When a compressor stops, its separator is vented while the pipework beyond stays at tank pressure, up to 10 bar. This small poppet keeps that air from flowing back. It closes an 18 mm hole with a flat edge, in a chamber of 28.5 mm bore. The sealing face is a ring of FKM rubber, 2 mm thick, vulcanised on.

Behind the poppet, on the same axis, is a stainless steel piston with a blind guide hole of 6 mm, 26 mm deep. A light spring, 12 mm long when fitted, lies at the bottom of the hole and pushes the poppet toward the seat. With everything shut, the piston's end is 6 mm from the seat and presses on the poppet's back with 104 N. In running the piston draws back 6 mm; the poppet follows the flow, and must return to the seat by itself when the flow stops. The air carries traces of oil at about 90 °C. Quantity: 400 a year.

The poppet must slide freely in a stainless hole, so it is turned from brass, which doesn't seize on stainless steel.

Its head is 22 mm across. That covers the 18 mm hole by 2 mm all round, and leaves π/4 × (28.5² − 22²) = 258 mm² beside it for the air, against 254 mm² in the hole. Head and rubber together are 6 mm thick and fill the space between seat and piston. At 10 bar the air behind it holds it shut with 254 mm² × 1 MPa = 254 N.

The stem is 5.84 mm in a 6 mm guide and 14 mm long. With the piston drawn back 6 mm and the poppet on its seat, 8 mm are still guided. The remaining 12 mm of the hole hold the spring.

In front, an 11 mm spigot fills the middle of the rubber ring. It is undercut by 1 mm at the back, so the rubber is keyed in as well as bonded.

The part in OpenSCAD (millimetres):

```openscad
// Check poppet. It slides in the piston, and drops back on the seat when the flow stops.

$fn = 96;

FACING_T = 2;
FACING_KEY = 1;
POPPET_D = 22;
POPPET_H = 6;
POPPET_STEM = [6, 14];

// The points of a spigot from its face to the facing's back; the rubber is vulcanised on, and keyed in the groove.
function facing_seat(spigot, face, back) =
    let (lip = (face + back) / 2)
    [[spigot, face], [spigot, lip], [spigot - FACING_KEY, lip], [spigot - FACING_KEY, back]];

r = POPPET_D / 2;
stem = POPPET_STEM[0] / 2 - 0.08;
top = POPPET_H + POPPET_STEM[1];

module poppet() {
    rotate_extrude()
        polygon(concat(
            [[0, 0]],
            facing_seat(r / 2, 0, FACING_T),
            [
                [r, FACING_T],
                [r, POPPET_H - 0.5],
                [r - 0.5, POPPET_H],
                [stem, POPPET_H],
                [stem, top - 0.3],
                [stem - 0.3, top],
                [0, top]
            ]
        ));
}

poppet();
```
